Eight hundred of these a year will hold the landing gear's stub tubes, eight to an aircraft. Each sits between two flat 2 mm laminate plates, 31 mm apart, and holds a 25 mm tube that runs midway between them.

Seen along the tube, the plates have 3.4 mm holes on the tube's centre line and 15.5 mm to either side, for M3 bolts that run through both plates. The middle bolt also passes through the tube and keeps it from turning. Collars stand at least 17 mm apart along the tube, centre to centre.

In a landing at three times the loaded weight, the tube pushes toward one plate with up to 1.3 kN. There must be no play left after assembly, though tube diameters vary a little. The gear is bolted in from the side once the plates are closed.

The plates need a spacer and the tube needs a grip, so one block does both. It is exactly 31 mm high, filling the gap, and 37 mm wide to take the outer bolts. I mill it from 6061 and drill it in a jig.

A 25 mm bore with a 0.5 mm lead-in slides over the tube before both go in between the plates from the side. A 2 mm slit on one side runs from bore to edge, and the bolt that crosses it pinches the collar onto the tube. The other side stays closed, so the collar remains one piece. The pinch only takes up the play; the middle bolt stops the tube turning.

At 8 mm thick, the lead-ins leave 7 mm of bore to bear on the tube. 1.3 kN spread over 25 x 7 mm, less the middle bolt's hole, gives 7.8 MPa on the tube, gentle enough for laminate. The 3 mm crowns over the bore lie against the plates, which back them up. Each outer bolt hole keeps 1.3 mm of metal toward the bore and the edge.

The model, in build123d:

```python
"""Stub collar."""

from build123d import *

GAP = 31  # between the centre plates
M3_CLEAR = 3.4
TUBE_D = 25
CLAMP_W = 37
CLAMP_BOLT = 15.5
LEAD_IN = 0.5
STUB_COLLAR_T = 8
SLIT_W = 2
COLLAR_HOLES = (CLAMP_BOLT, 0, -CLAMP_BOLT)  # the middle bolt passes through the stub


def tube_bore(d, length):
    """A through bore with a lead-in at both mouths."""
    half, r = length / 2, d / 2
    with BuildPart(mode=Mode.PRIVATE) as bore:
        with BuildSketch():
            Polygon((-half, 0), (half, 0), (half, r + LEAD_IN), (half - LEAD_IN, r), (LEAD_IN - half, r), (-half, r + LEAD_IN), align=None)
        revolve(axis=Axis.X)
    return bore.part


def slit_collar(thickness):
    """A collar of the plates' gap; the bolt at +y pinches it."""
    with BuildPart(mode=Mode.PRIVATE) as collar:
        with BuildSketch(Plane.YZ):
            RectangleRounded(CLAMP_W, GAP, LEAD_IN)
            Rectangle(CLAMP_W, SLIT_W, align=(Align.MIN, Align.CENTER), mode=Mode.SUBTRACT)
        extrude(amount=thickness / 2, both=True)
        add(tube_bore(TUBE_D, thickness), mode=Mode.SUBTRACT)
    return collar.part


with BuildPart() as collar:
    add(slit_collar(STUB_COLLAR_T))
    with Locations(*[(0, y) for y in COLLAR_HOLES]):
        Hole(M3_CLEAR / 2)

result = collar.part
```
